- Job: fill the step between the end of a servo and a plate parallel to it, and hold the servo's ear, the plate and a circuit board. It sits in the waist of a walking robot.
- Datum: middle of the front edge of the face on the servo's end; x across, y back, z toward the plate.
- Servo: 20 mm wide, its end on z = 0, its case ending at y = 24. Its ear lies in front of y = 0, with holes at x = ±5, z = 4.
- Plate: 7.5 mm thick, its face on z = 13, held at x = 0, y = 10.
- Board: 1.6 mm thick, its front at y = 26.5, held at x = 0, z = 6.5.
- At the tightest of the places, other servo cases stand at x = ±10, and the block slides in between them.
- Loads: 12 N from a footfall; 11 N sideways at the ear when the servo stalls.
- 30 a year, used indoors.

Planed pine 13 mm thick fills the gap as bought, so the two load-bearing faces need no work. The block is ripped to 24 mm and crosscut at 19 mm. The 19 mm leaves 0.5 mm at each side, so it slides between the neighbouring cases, and the 24 mm brings it flush with them.

Four screws from three directions must miss each other in this small piece. The two ear screws run back at x = ±5. The plate's screw comes in at x = 0 and passes between them with 2.8 mm to each. The board's screw enters from behind: 12.7 mm long, less 4.1 mm of board and gap, it ends at y = 15.4, which is 4.3 mm short of the plate's screw.

All pilots are 1.4 mm. The ear pilots are 14 mm deep, the board's 9.4 mm, and the plate's goes right through. One pattern serves all three places.

CAD program (CadQuery, mm):

```python
"""Waist block. Origin in the front edge of the face that lies on the servo's end."""

import cadquery as cq

THICK = 13
PILOT_D = 1.4
EAR_PILOT_DEPTH = 14
BOARD_PILOT_DEPTH = 9.4
SERVO_L = 40
SERVO_W = 20
SERVO_DOWN = 25.5
EAR_PITCH, EAR_ACROSS = 48, 10
EAR_OUT = (EAR_PITCH - SERVO_L) / 2  # from the case's end to its ear holes
GROMMET_LIP = 1.5
SEAT = GROMMET_LIP  # from the ear to the wood
WAIST_D = SERVO_DOWN - SEAT
CLOSING_Y = 10
WAIST_PLAY = 0.5  # at each end of the block, as it slides in between the neighbouring servo cases; their round corners lead in, and the rubber grommets in their ears yield
WAIST_BLOCK_L = SERVO_W - 2 * WAIST_PLAY


def pair(pitch):
    return -pitch / 2, pitch / 2


result = (
    cq.Workplane("XY")
    .box(WAIST_BLOCK_L, WAIST_D, THICK, centered=(True, False, False))
    .faces("<Y")
    .workplane(origin=(0, 0, 0))
    .pushPoints([(x, EAR_OUT) for x in pair(EAR_ACROSS)])
    .hole(PILOT_D, EAR_PILOT_DEPTH)
    .faces(">Z")
    .workplane(origin=(0, CLOSING_Y, THICK))
    .hole(PILOT_D, THICK)
    .faces(">Y")
    .workplane(origin=(0, WAIST_D, THICK / 2))
    .hole(PILOT_D, BOARD_PILOT_DEPTH)
)
```
